We need a carrier that holds a graphic display behind the control face of a bench oven. All positions are from the display's centre, seen from the front.

The display's board measures 93 x 70 mm, with 3 mm holes at 88 x 65 mm. Two chips, 16 mm across and 2 mm high, stand on its back, 19 mm left and right of the centre. A 51 mm row of pins points backward along its top edge, 32.5 mm up and centred 8.5 mm to the left. A cable plugs onto it from behind.

Four M3 studs on the control face, at 106 x 28 mm, pass beside the board and take the carrier behind it. A small fan stands 59 mm to the right.

The display weighs 70 g, and a foam seal in front pushes it gently backward. The space is dry and warm. Quantity: 3,000 a year.

The studs stand wider apart than the display's own holes, so a flat plate behind the board links the two patterns. It is laser-cut from 1 mm galvanised sheet, which needs no paint in this dry space.

The plate is a U, 114 x 73 mm, open at the top. The 81 mm opening leaves the 51 mm pin row free, so the cable can be plugged on with the display in place. A 14 mm bar joins the two arms at the bottom.

Each arm is 16.5 mm wide and holds both kinds of hole: 2.9 mm for the display's M2.5 screws and 3.7 mm over the M3 studs. About 2 mm of metal remains beside each. At 57 mm from the centre, the right edge clears the fan by 2 mm.

The two chips end 27 mm from the centre, so they lie within the opening too.

The part in CadQuery (millimetres):

```python
"""Display frame. A U behind the display, open at its pin row."""

import cadquery as cq

STEEL = 1.0
BEND = 2 * STEEL  # corner radius of the flat plate and its opening
CLEAR = {2: 2.4, 2.5: 2.9, 3: 3.4, 3.5: 4, 4: 4.5}
STUD_HOLE = {3: 3.7, 4: 5}
LCD_PITCH = (88, 65)
FRAME_W = 114
FRAME_H = 73
FRAME_PITCH = (106, 28)
FRAME_OPEN_W = 81
FRAME_BAR = 14

opening = (
    cq.Workplane("XY")
    .center(0, FRAME_BAR)
    .rect(FRAME_OPEN_W, FRAME_H)
    .extrude(STEEL)
    .edges("|Z")
    .fillet(BEND)
)

frame = (
    cq.Workplane("XY")
    .rect(FRAME_W, FRAME_H)
    .extrude(STEEL)
    .edges("|Z")
    .fillet(BEND)
    .cut(opening)
    .faces(">Z")
    .workplane(origin=(0, 0, STEEL))
    .rarray(*LCD_PITCH, 2, 2)
    .hole(CLEAR[2.5])
    .rarray(*FRAME_PITCH, 2, 2)
    .hole(STUD_HOLE[3])
)

result = frame
```
